In a ring panel's hand-worked switch drive, this part holds the front ends of shafts and springs, 60 mm ahead of a rear plate, under a fascia that leaves x ±182 and z -200 to 163; 1,200 a year, in dusty rooms. Placed x/z from the main shaft, it takes bushes of Ø20 at 0/0 and Ø34 at 100/±116, Ø12 spring pivots at -100/±116, Ø12 buffer posts at 128.1/±49.7, M8 pillar bolts at -145/148, -145/-185, 125/0 and 40/-185, guide posts at 48/60 and 48/-130, and screws M5 at 100/-169, M4 at ±31/-60 and -110/-165, M3 at 36.1/-1.8, 25.8/-24, -19.6/30.4 and -33.7/10.4. A 17 mm hexagon valve passes at -100/-19, wires at -70/-175, and a 20 mm wide feeler at x 70 rises to z -189; wires are tied to the part at -70/-135, 25/80 and 25/130; two springs, greased from the front, press the outer shafts from their pivots with 1.9 kN each, 20 mm behind the part.

I make this as a flat plate of 4 mm mild steel, cut by laser and powder coated. Bush and pivot seats are bored or reamed after cutting, to line up with the rear plate.

The springs lie nearer to this plate than to the rear one, so it takes about two thirds of each push, 1.25 kN. On a Ø12 pivot that is 1,250 / (12 x 4) = 26 MPa, so 4 mm is ample.

Two Ø56 openings at x -25, z ±116 lie over the springs and let a grease brush in.

The small screws go straight into tapped holes. Even M5 gets five turns in 4 mm, so no nuts are needed behind, where the cranks move. The guide posts' Ø8 seats are countersunk from behind for riveting.

A notch 24 mm wide runs up to z -172 at the lower edge. Without it the rising feeler would strike the plate, which otherwise reaches z -199.

The part in FreeCAD (millimetres):

```python
"""Ring front plate. The origin is the main shaft's axis in the plate's rear face; y is the brief's z, and z points to the front."""

import math

import FreeCAD as App
import Part
from FreeCAD import Vector

CLEAR = {3: 3.4, 4: 4.5, 5: 5.5, 6: 6.6, 8: 9, 10: 11, 12: 13.5}
WIRE_HOLE, SHELF_GROMMET = 25, (25, -78)
DOOR_LIFT = 17
PORT_X, PORT_Z = 100, 116
EARTH, SWITCH = (PORT_X, PORT_Z), (PORT_X, -PORT_Z)
GAUGE = (-100, -19)
LAMPS_Z = -60
LAMPS_SCREW_X = 31
FASCIA_SCREW = (PORT_X, -169)
STEP = 60  # from closed to open, and from open to earthed
PLATE_T = 4
FRONT_PLATE_X, FRONT_PLATE_Z = (-162, 156), (-199, 162)
SIGHT_HOLES = [(-25, v * 116) for v in (-1, 1)]  # for greasing the springs
PILLARS = ((-145, 148), (-145, -185), (125, 0), (40, -185))
SPIGOT_D = 8
SPIGOT_HEAD = 10.5
PLATE_GROMMET = (-70, -175)
SMALL_BUSH = (16, 20, 26)
LARGE_BUSH = (30, 34, 40)
PIN_D = 12
BUFFER_R = 72
BUFFER_AT = 67
ANCHOR_X = -100
GUIDES = ((48, 60), (48, -130))
FEELER_W = 20
FEELER_X = 70
FEELER_KNEE = -189
MICRO_H = 15.9  # body height
MICRO_T = 10.3  # body thickness
MICRO_HX = 22.2  # holes' distance along the body
MICRO_HY = 10.3  # holes' distance across the body
MICRO_HINGE = -11.5  # lever's hinge along the body, from its middle
MICRO_TILT = 6.89  # lever's slope when free
MICRO_LEVER = 25  # lever's length from its hinge to its tip or to the roller's axis
MICRO_ROLLER = 4.8  # roller's diameter
AUX_HOLES, AUX_HINGE = [(u * MICRO_HX / 2, -u * MICRO_HY / 2) for u in (-1, 1)], (MICRO_HINGE, MICRO_H / 2 + 0.25)
AUX_LEVER = (MICRO_LEVER, 1.2 + MICRO_ROLLER / 2)
AUX_AT, AUX_REACH = (0, 2 * STEP), 16.2  # where the rollers that tell earthed and closed stand round the main shaft
TIE_SLOT, TIE_BRIDGE = 5, 6  # a cable tie goes round the bridge between two slots
LAMP_TIE = (PLATE_GROMMET[0], -135)
LAMP_EARTH = (-110, -165)
AUX_TIES = [(SHELF_GROMMET[0], z) for z in (80, 130)]


def polar(r, angle, about=(0, 0)):
    return about[0] + r * math.cos(math.radians(angle)), about[1] + r * math.sin(math.radians(angle))


def heading(a, b):
    return math.degrees(math.atan2(b[1] - a[1], b[0] - a[0]))


def plus(a, b, times=1):
    return a[0] + times * b[0], a[1] + times * b[1]


def both_sides(x, others):
    return [(u * x, v) for u in (-1, 1) for v in others]


BUFFERS = [polar(BUFFER_R, -BUFFER_AT, EARTH), polar(BUFFER_R, BUFFER_AT, SWITCH)]
LAMPS_SCREWS = both_sides(LAMPS_SCREW_X, [LAMPS_Z])
ANCHORS = [(ANCHOR_X, PORT_Z), (ANCHOR_X, -PORT_Z)]
AUX_FREE = polar(math.hypot(*AUX_LEVER), MICRO_TILT + heading((0, 0), AUX_LEVER), AUX_HINGE)
AUX_CAM = plus(AUX_FREE, (0, AUX_REACH))
AUX_SEATS = [
    App.Placement(Vector(0, 0, 0), App.Rotation(Vector(0, 0, 1), angle + 90))
    * App.Placement(Vector(0, 0, MICRO_T / 2), App.Rotation(Vector(0, 1, 0), over))
    * App.Placement(Vector(*AUX_CAM, MICRO_T / 2), App.Rotation()).inverse()
    for angle, over in zip(AUX_AT, (0, 180))
]
AUX_SCREWS = [tuple(seat.multVec(Vector(*hole, 0)))[:2] for seat in AUX_SEATS for hole in AUX_HOLES]


def span(u, v, r):
    """A block between two pairs of edges, as thick as the plate, with rounded corners."""
    block = Part.makeBox(u[1] - u[0], v[1] - v[0], PLATE_T, Vector(u[0], v[0], 0))
    return block.makeFillet(r, [e for e in block.Edges if e.BoundBox.ZLength > PLATE_T / 2])


def circles(points, d):
    return [Part.makeCylinder(d / 2, PLATE_T, Vector(*point, 0)) for point in points]


def tie_slots(points, t):
    """Bridges for cable ties in a sheet t thick; the wires run along y."""
    centres = [plus(point, (u * (TIE_BRIDGE + t) / 2, 0)) for point in points for u in (-1, 1)]
    return [Part.makeBox(t, TIE_SLOT, t, Vector(x - t / 2, y - TIE_SLOT / 2, 0)) for x, y in centres]


def spigot_holes(plate, points):
    """Countersunk from behind."""
    sink = (SPIGOT_HEAD - SPIGOT_D) / 2
    plate = plate.cut(circles(points, SPIGOT_D))
    return plate.cut([Part.makeCone(SPIGOT_HEAD / 2, SPIGOT_D / 2, sink, Vector(*point, 0)) for point in points])


feeler = FEELER_X - FEELER_W / 2 - 2, FEELER_X + FEELER_W / 2 + 2
plate = span(FRONT_PLATE_X, FRONT_PLATE_Z, 8)
plate = plate.cut(span(feeler, (FRONT_PLATE_Z[0] - 5, FEELER_KNEE + DOOR_LIFT), 2))
plate = plate.cut(
    circles([(0, 0)], SMALL_BUSH[1])
    + circles([EARTH, SWITCH], LARGE_BUSH[1])
    + circles(ANCHORS + BUFFERS, PIN_D)
    + circles(PILLARS, CLEAR[8])
    + circles([*LAMPS_SCREWS, LAMP_EARTH], 4)
    + circles(AUX_SCREWS, 3)
    + circles([PLATE_GROMMET], WIRE_HOLE)
    + tie_slots([LAMP_TIE, *AUX_TIES], PLATE_T)
    + circles([FASCIA_SCREW], 5)
    + circles([GAUGE], 22)
    + circles(SIGHT_HOLES, 56)
)
plate = spigot_holes(plate, GUIDES)

result = plate
Part.show(result)
```
